Design the outer plate that carries one end of a conveyor's drive shaft on the end of an aluminium rail. Datum: the shaft axis and the rail's outer face; y toward the discharge, z up, x outward.

- The rail ends at y −52.1 and spans z −62 to +38. M6 nut slots run at z −22 and +4. Sliding holes of 6.05 for 6 mm dowels lie at y −64, z −42 and +14.35.
- A UFL004 bearing unit sits on the outside: flange 90 × 55, two M8 bolts 71 apart along y, shaft 20.
- A sheet guard rests at z +37 and is held by M4 screws at x 11, y −40 and 0. A 200 N push may act on it 123 in front of the shaft.
- A nut on the motor's bracket starts at x 20, at y −32 and z +32.
- In a jam the bearing pulls 1.25 kN toward the rail and about 0.5 kN vertically.

300 a year, indoors.

A flat web with one flange meets every interface, so this is 4 mm S235, laser cut and bent once, then zinc plated. Four millimetres also gives the guard's M4 screws one diameter of thread.

The web runs from y −95 to +48, so 43 mm of it lies on the rail. Two M6 screws clamp it, through 6.6 holes at y −64. Their grip isn't trusted with the jam load: two dowels, pressed into reamed 5.98 holes, carry it in shear.

A 35 hole clears the shaft, with two 9 holes for the bearing's bolts. The web stays flat up to z +29, above the bearing flange's edge at +27.5.

The top flange turns outward with an inner radius of 4 and brings its upper face to z +37. It is 18 wide, which leaves 2 to the bracket's nut, and reaches y +19 to support the guard. The upper front corner slopes off.

CAD program (FreeCAD, mm):

```python
"""Drive plate left: z counts from the rail's underside, 62 below the shaft's axis, and the finished plate's outward side is -x."""

import math
import FreeCAD as App
import Part
from FreeCAD import Vector

AXIS_Z = 62
RAIL_H = 100
RAIL_WALL = 2.5
TOP_FLOOR_Z = 82
SLOT_ZS = (40, 66)
SLOT_CAVITY = (6, 10.4)
SLOT_WALL = 2
DRIVE_PLATE_T = 4  # one diameter of M4 thread
DRIVE_FLANGE_Z = 99
DRIVE_FLANGE_W = 18  # clears the nut on the motor bracket's back
FLANGE_HOLE_X = 11
FLANGE_CORNER_R = 4
SHEET_CORNER_R = 2
DRIVE_PLATE_TOP = DRIVE_FLANGE_Z - 2 * DRIVE_PLATE_T
PLATE_SLOPE_Y = 25
DRIVE_PLATE_NOSE = 48
DRIVE_PLATE_REAR = -95
TOP_FLANGE_YS = (-80, 19)
TOP_HOLE_YS = (-40, 0)
PLATE_SCREW_Y = -64
DOWEL_ZS = (20, (SLOT_ZS[1] + SLOT_CAVITY[1] / 2 + SLOT_WALL + TOP_FLOOR_Z - RAIL_WALL) / 2)  # both clear the rail's webs
DOWEL_HOLES = (5.98, 6.05)  # reamed: tight in the plate, sliding in the rail
UNIT_BOLTS = 71
SHAFT_HOLE_D = 35
CLEAR = {3: 3.4, 4: 4.5, 5: 5.5, 6: 6.6, 8: 9}


def web_hole(diameter, y, z):
    return Part.makeCylinder(diameter / 2, DRIVE_PLATE_T + 2, Vector(-1, y, z), Vector(1, 0, 0))


def plate_web(rear, nose, top):
    """The flat of an end plate, with the holes for its rail screws."""
    points = [(rear, 0), (nose, 0), (nose, top + PLATE_SLOPE_Y - nose), (PLATE_SLOPE_Y, top), (rear, top), (rear, 0)]
    outline = Part.makePolygon([Vector(0, y, z) for y, z in points])
    web = Part.Face(outline).extrude(Vector(DRIVE_PLATE_T, 0, 0))
    return web.cut([web_hole(CLEAR[6], PLATE_SCREW_Y, z) for z in SLOT_ZS])


def drive_web(rear):
    """The flat of a drive plate, with its free corners rounded; it carries a bearing unit."""
    nose, top = DRIVE_PLATE_NOSE, DRIVE_PLATE_TOP
    web = plate_web(rear, nose, top)
    free = [(rear, 0), (nose, 0), (nose, top + PLATE_SLOPE_Y - nose), (PLATE_SLOPE_Y, top)]
    corners = [Vector(DRIVE_PLATE_T / 2, y, z) for y, z in free]
    edges = [e for e in web.Edges if any(e.CenterOfMass.distanceToPoint(c) < 0.01 for c in corners)]
    web = web.makeFillet(SHEET_CORNER_R, edges)
    holes = [web_hole(SHAFT_HOLE_D, 0, AXIS_Z)]
    for y in (-UNIT_BOLTS / 2, UNIT_BOLTS / 2):
        holes.append(web_hole(CLEAR[8], y, AXIS_Z))  # for a UFL004
    return web.cut(holes)


def flange(root, length, thickness, width):
    """A bend and its flange, centred on the point root of the web's edge."""
    outside = 2 * thickness
    c = math.cos(math.radians(45))

    def at(x, z):
        return root + Vector(x, -length / 2, z)

    profile = Part.Wire([
        Part.Arc(at(0, 0), at(outside * (1 - c), outside * c), at(outside, outside)).toShape(),
        Part.LineSegment(at(outside, outside), at(width, outside)).toShape(),
        Part.LineSegment(at(width, outside), at(width, thickness)).toShape(),
        Part.LineSegment(at(width, thickness), at(outside, thickness)).toShape(),
        Part.Arc(at(outside, thickness), at(outside - thickness * c, thickness * c), at(thickness, 0)).toShape(),
        Part.LineSegment(at(thickness, 0), at(0, 0)).toShape(),
    ])
    fold = Part.Face(profile).extrude(Vector(0, length, 0))
    corners = [
        e for e in fold.Edges
        if abs(e.CenterOfMass.x - root.x - width) < 0.01 and abs(e.Length - thickness) < 0.01
    ]
    return fold.makeFillet(FLANGE_CORNER_R, corners)


def top_flange(rear, top, thickness, width):
    front = TOP_FLANGE_YS[1]
    fold = flange(Vector(0, (rear + front) / 2, top), front - rear, thickness, width)
    holes = [
        Part.makeCylinder(4 / 2, RAIL_H - top, Vector(FLANGE_HOLE_X, y, top))  # M4
        for y in TOP_HOLE_YS
    ]
    return fold.cut(holes)


def make_drive_plate_right():
    plate = drive_web(DRIVE_PLATE_REAR)
    plate = plate.fuse(top_flange(DRIVE_PLATE_REAR, DRIVE_PLATE_TOP, DRIVE_PLATE_T, DRIVE_FLANGE_W))
    plate = plate.cut([web_hole(DOWEL_HOLES[0], PLATE_SCREW_Y, z) for z in DOWEL_ZS])
    return plate.removeSplitter()


result = make_drive_plate_right().mirror(Vector(0, 0, 0), Vector(1, 0, 0))
Part.show(result)
```
